- Upper part of a surveying instrument's levelling base. The instrument stands in it and is locked from below.
- Datum: the seat face and its centre; angles from foot screw 1.
- Instrument: spigot 81.92 mm, widening to 94 mm at 8.5 mm above the seat. Three 10 mm feet at radius 33, at 60, 180 and 300°, reach 11.5 mm down. A 5 mm lug at radius 33, 30°, reaches 3.5 mm down.
- Foot-screw nuts: 12.04 mm, at radius 57, at 0, 120 and 240°; shoulders 12 mm below the seat. Under each turns a 36 mm knob, its top 14.5 to 22.5 mm below the seat as the base is levelled.
- Centre: open for the beam of the instrument's laser plummet. The tripod nut below, 37 mm across, comes within 9.5 mm of the seat.
- Lock ring: 36 mm bore, 86 mm outside, 2 mm thick, its top 4.5 mm below the seat. Its lever sweeps from 44 to 82°. Three M3 screws at radius 30, at 0, 120 and 240°, hold it.
- Round vial, 14 x 8 mm, at radius 57, -21°, set by three M2 screws from below.
- Load: 6 kg, and 5 N sideways 169 mm up.
- Outdoors; 3,000 a year.

The seat must hold the instrument without rocking, and most other faces only need to be there. So the body is die-cast in A380 and machined only where it fits.

The seat is a flat ring from about 25 mm radius out to the 82 mm recess, which centres the spigot with 0.08 mm of play. The lug's slot is 5.03 mm wide but 2 mm longer along the radius, so it sets direction only and doesn't fight the recess.

The floor is 4.5 mm thick. Its underside is machined between radii 25 and 40 as the land that takes the lock ring's upward push. A short collar inside the ring's bore leaves it 0.25 mm to float.

Each nut sits in a reamed 12 mm hole in a lobe of 10 mm radius, which leaves about 4 mm of metal. One lobe widens to carry the vial. The skirt is about 3 mm thick and notched from 37 to 89°, open downward, for the lever.

The part in build123d (millimetres):

```python
"""Tribrach body. The origin is on the axis, 49 mm below the seat; z points up, and x to foot screw 1.
Seat, bore and the lock ring's land are machined; the instrument's lug fits the slot in the seat, one way round."""

from functools import cache
from math import cos, degrees, radians, sin, tan
from typing import NamedTuple
from build123d import *

FACE_STOCK = 0.5  # on the machined faces of castings
THIRDS = (0, 120, 240)
PITCH = {2: 0.4, 2.5: 0.45, 3: 0.5, 4: 0.7, 5: 0.8}
FOOT_R = 57
FOOT_NUT_D = 12
TRIBRACH_R, TRIBRACH_Z, TRIBRACH_TOP, LOBE_R, LOBE_FLANK, LOBE_BLEND = 49.5, 37, 56, 10, 58, 3
VIAL_TURN = -21
VIAL_D = 14
VIAL_SEAT_Z = 47.2
VIAL_SLOT_Z, VIAL_SLOT, VIAL_SCREW_R, VIAL_SCREW_TURN = 40, 3, 4.5, 40
NOTCH_TURN, NOTCH_R = -61, 7.5
SEAT_Z = 49
SEAT_D = 82
SEAT_FLOOR = 4.5
SEAT_LAND = 14
LUG_TURN = 30
LUG_SLOT = (2, 5.03)
STUD_R = 33
STUD_D = 10
STUD_TURNS = (60, 180, 300)
LOCK_T, LOCK_SWING, LOCK_RESERVE, LOCK_SCREW_R, LOCK_BORE, LOCK_LEVER = 2, 22, 16, 30, 36, 60
LOCK_FLOAT = 0.25
LOCK_Z, LOCK_LAND = SEAT_Z - SEAT_FLOOR - LOCK_T, (25, 40)  # the ring lies against a machined land between these radii


def level(z):
    return Plane.XY.offset(z)


def polar(r, angle):
    return r * cos(radians(angle)), r * sin(radians(angle))


def slope(length, angle):
    return length * tan(radians(angle))


def path(corners):
    """Lines (a, b) and arcs (a, middle, b) round corners (u, v), (u, v, radius) or (u, v, -chamfer)."""
    points, eased = [Vector(*c[:2]) for c in corners], []
    for k, (p, corner) in enumerate(zip(points, corners)):
        size = corner[2] if len(corner) > 2 else 0
        a, b = (points[k - 1] - p).normalized(), (points[(k + 1) % len(points)] - p).normalized()
        half = radians(a.get_angle(b)) / 2
        if size > 0:
            eased.append((p + a * (size / tan(half)), p + (a + b).normalized() * (size / sin(half) - size), p + b * (size / tan(half))))
        else:
            eased.append((p - a * size, p - b * size))
    runs = [run for here, then in zip(eased, eased[1:] + eased[:1]) for run in (here, (here[-1], then[0]))]
    return [run for run in runs if (run[-1] - run[0]).length > 1e-6]


def outline(corners, plane=Plane.XY):
    edges = [Edge.make_line(*run) if len(run) == 2 else Edge.make_three_point_arc(*run) for run in path(corners)]
    return plane * Face(Wire(edges))


def section(profile):
    """The half section (r, z) of a round piece."""
    return outline(profile, Plane.XZ)


def ring(bore, d, z0, z1):
    return section([(bore / 2, z0), (d / 2, z0), (d / 2, z1), (bore / 2, z1)])


def tapered(first, last):
    """The drafted solid between two like outlines; its flanks are true planes and cones wherever they can be."""
    flanks = []
    for a, b in zip(first.edges(), last.edges()):
        normal = first.normal_at()
        if a.geom_type == GeomType.LINE and ((a @ 1 - a @ 0).normalized() - (b @ 1 - b @ 0).normalized()).length < 1e-9:
            flanks.append(Face(Wire.make_polygon([a @ 0, a @ 1, b @ 1, b @ 0])))
        elif a.geom_type == GeomType.CIRCLE and (b.arc_center - a.arc_center).cross(normal).length < 1e-7 and (a % 0 - b % 0).length < 1e-9:
            flanks.append(Face.revolve(Edge.make_line(a @ 0, b @ 0), degrees(a.length / a.radius), Axis(a.arc_center, (a @ 0 - a.arc_center).cross(a % 0))))
        else:
            flanks.append(Face.make_surface_from_curves(a, b))
    return Solid(Shell([first, last, *flanks]))


def post(at, way, d, length, draft=1.0):
    """A boss or cored hole, d across at its tip, that widens along way."""
    plane = Plane(at, z_dir=way)
    return Solid.make_cone(d / 2, d / 2 + slope(length, draft), length, plane) if draft else Solid.make_cylinder(d / 2, length, plane)


class Drilled(NamedTuple):
    """A machined hole. With a pitch it is tapped to depth and drilled to core. head: counterbore (d, depth); sink: countersink."""
    at: tuple
    way: tuple
    d: float
    depth: float
    pitch: float = 0
    core: float = 0
    head: tuple = ()
    sink: float = 0
    reamed: bool = False


def tapped(at, way, d, depth, through=False, pitch=0, **more):
    pitch = pitch or PITCH[d]
    return Drilled(at, way, d, depth, pitch, 0 if through else round(depth + 2 * pitch, 1), **more)


def drill(holes):
    cutters = []
    for h in holes:
        r = h.d / 2
        mouth = [(h.head[0] / 2, 0), (h.head[0] / 2, h.head[1]), (r, h.head[1])] if h.head else [(h.sink / 2, 0), (r, h.sink / 2 - r)] if h.sink else [(r, 0)]
        core = [(r - h.pitch / 2, h.depth), (r - h.pitch / 2, h.core)] if h.core else []
        profile = [(0, -0.5), (mouth[0][0], -0.5), *mouth[not h.sink:], (r, h.depth), *core, (0, h.core or h.depth)]
        cutters.append(Plane(h.at, z_dir=h.way) * Solid.revolve(section(profile), 360, Axis.Z))
    add(cutters, mode=Mode.SUBTRACT)


UP = (0, 0, 1)
DOWN = (0, 0, -1)


def spot(place, *at):
    return tuple(round(v, 3) for v in (place * Pos(*at)).position)


def lobe_outline(z, inset, first=0):
    """A lobe of the tribrach; the first one widens to carry the vial."""
    r, flank = LOBE_R - inset, LOBE_FLANK
    turns = [(0, flank, first / 2), (first, first / 2, first - flank)] if first else [(0, flank, -flank)]
    tips = [Vector(*polar(FOOT_R, a)) + Vector(*polar(r / cos(radians(n0 - n1) / 2), (n0 + n1) / 2)) for a, n0, n1 in turns]
    roots = [Vector(*polar(FOOT_R, a)) + Vector(*polar(r, a + s * flank)) + Vector(*polar(26, a + s * (flank + 90))) for a, s in ((0, 1), (first, -1))]
    return outline([tuple(roots[0])[:2], *((tip.X, tip.Y, r) for tip in tips), tuple(roots[1])[:2]], level(z))


LEVER_NOTCH = (LOCK_LEVER - LOCK_RESERVE - 7, LOCK_LEVER + LOCK_SWING + 7)
VIAL_AT = Rot(0, 0, VIAL_TURN) * Pos(FOOT_R, 0, 0)
VIAL_SCREWS = [polar(VIAL_SCREW_R, VIAL_SCREW_TURN + a) for a in THIRDS]  # clear of the foot knob, for a hex key from below
TRIBRACH_HOLES = [*(Drilled((*polar(FOOT_R, a), TRIBRACH_Z), UP, FOOT_NUT_D, TRIBRACH_TOP - TRIBRACH_Z, reamed=True) for a in THIRDS),
                  *(Drilled((*polar(STUD_R, a), LOCK_Z + LOCK_T), UP, STUD_D + 0.2, SEAT_FLOOR) for a in STUD_TURNS),
                  *(tapped((*polar(LOCK_SCREW_R, a), LOCK_Z + LOCK_T), UP, 3, SEAT_FLOOR, True) for a in THIRDS),
                  *(Drilled(spot(VIAL_AT, *at, VIAL_SLOT_Z + VIAL_SLOT), UP, 2.4, VIAL_SEAT_Z - VIAL_SLOT_Z - VIAL_SLOT) for at in VIAL_SCREWS)]


def tribrach_drum():
    return post((0, 0, TRIBRACH_Z), UP, 2 * TRIBRACH_R, TRIBRACH_TOP - TRIBRACH_Z, -1.5)


def skirt_notches():
    """The arch in the skirt, and the way of the lock lever."""
    first, last = LEVER_NOTCH
    arch = post((*polar(42, NOTCH_TURN), TRIBRACH_Z - 0.7), (*polar(1, NOTCH_TURN), 0), 2 * NOTCH_R, 10, 0)
    way = tapered(*(outline([polar(r, a) for r, a in ((42, first - more), (58, first - more), (58, last + more), (42, last + more))], level(z))
                    for z, more in ((TRIBRACH_Z, 0.6), (SEAT_Z - SEAT_FLOOR + FACE_STOCK, 0))))
    return [arch, way]


@cache
def tribrach_casting():
    z, top, under = TRIBRACH_Z, TRIBRACH_TOP, SEAT_Z - SEAT_FLOOR
    draft, land, collar = slope(top - z, 1.5), SEAT_D / 2 - SEAT_LAND, LOCK_BORE / 2 - LOCK_FLOAT
    relief = under + FACE_STOCK
    lock_land = [(r + s * t * FACE_STOCK, under - t * FACE_STOCK) for r, s in zip(LOCK_LAND, (1, -1)) for t in (-s, s)]
    with BuildPart() as body:
        add(tribrach_drum())
        add([Rot(0, 0, a) * tapered(lobe_outline(z, 0, first), lobe_outline(top, draft, first)) for a, first in zip(THIRDS, (VIAL_TURN, 0, 0))])
        fillet(body.edges().filter_by(GeomType.PARABOLA), LOBE_BLEND)
        # seat, centre hole and the hollow for the lock ring
        revolve(section([(0, top), (SEAT_D / 2 - 0.3, top), (SEAT_D / 2 - 0.7, SEAT_Z + FACE_STOCK), (land - 1, SEAT_Z + FACE_STOCK), (land - 2, SEAT_Z - FACE_STOCK), (13.5, SEAT_Z - FACE_STOCK), (14, under - 4),
                         (collar - 0.2, under - 4), (collar, relief), *lock_land, (43.6, relief, 0.6), (43.9, top - 3.2, 0.8), (46.2, top - 3.2, 0.8), (46.7, z), (0, z)]), Axis.Z, mode=Mode.SUBTRACT)
        pockets = [(48.6, a + turn) for a in THIRDS for turn in (12.5, -12.5 if a else VIAL_TURN / 2)] + [(60.5, VIAL_TURN / 2), (48.6, VIAL_TURN - 12.5)]
        add([post((*polar(r, a), top - 3.6), DOWN, 5, top - z, 2) for r, a in pockets], mode=Mode.SUBTRACT)
        add([post((*polar(FOOT_R, a), top), DOWN, FOOT_NUT_D - 2.2, top - z, 2.2) for a in THIRDS], mode=Mode.SUBTRACT)
        # the vial's seat, and the pocket under it
        add(post((*polar(FOOT_R, VIAL_TURN), VIAL_SEAT_Z), UP, VIAL_D + 0.1, top - VIAL_SEAT_Z, 3), mode=Mode.SUBTRACT)
        add(post((*polar(FOOT_R, VIAL_TURN), VIAL_SLOT_Z + VIAL_SLOT), DOWN, VIAL_D, VIAL_SLOT_Z + VIAL_SLOT - z, 4), mode=Mode.SUBTRACT)
        add(skirt_notches(), mode=Mode.SUBTRACT)
    return body.part


VIAL_SLOT_CUTTER = (17.5, -70, 25)  # how far from the vial and which way the slot's saw stands, and its diameter

with BuildPart() as body:
    add(tribrach_casting())
    add(post((0, 0, SEAT_Z), UP, SEAT_D, TRIBRACH_TOP - SEAT_Z, 0), mode=Mode.SUBTRACT)
    revolve(ring(2 * LOCK_LAND[0] - 2, 2 * LOCK_LAND[1] + 2, LOCK_Z, LOCK_Z + LOCK_T), Axis.Z, mode=Mode.SUBTRACT)
    with BuildSketch(level(SEAT_Z)):
        with PolarLocations(STUD_R, 1, LUG_TURN):
            SlotCenterToCenter(*LUG_SLOT)
    extrude(amount=-SEAT_FLOOR, mode=Mode.SUBTRACT)
    drill(TRIBRACH_HOLES)
    add(post(spot(VIAL_AT, *polar(*VIAL_SLOT_CUTTER[:2]), VIAL_SLOT_Z), UP, VIAL_SLOT_CUTTER[2], VIAL_SLOT, 0), mode=Mode.SUBTRACT)

result = body.part
```
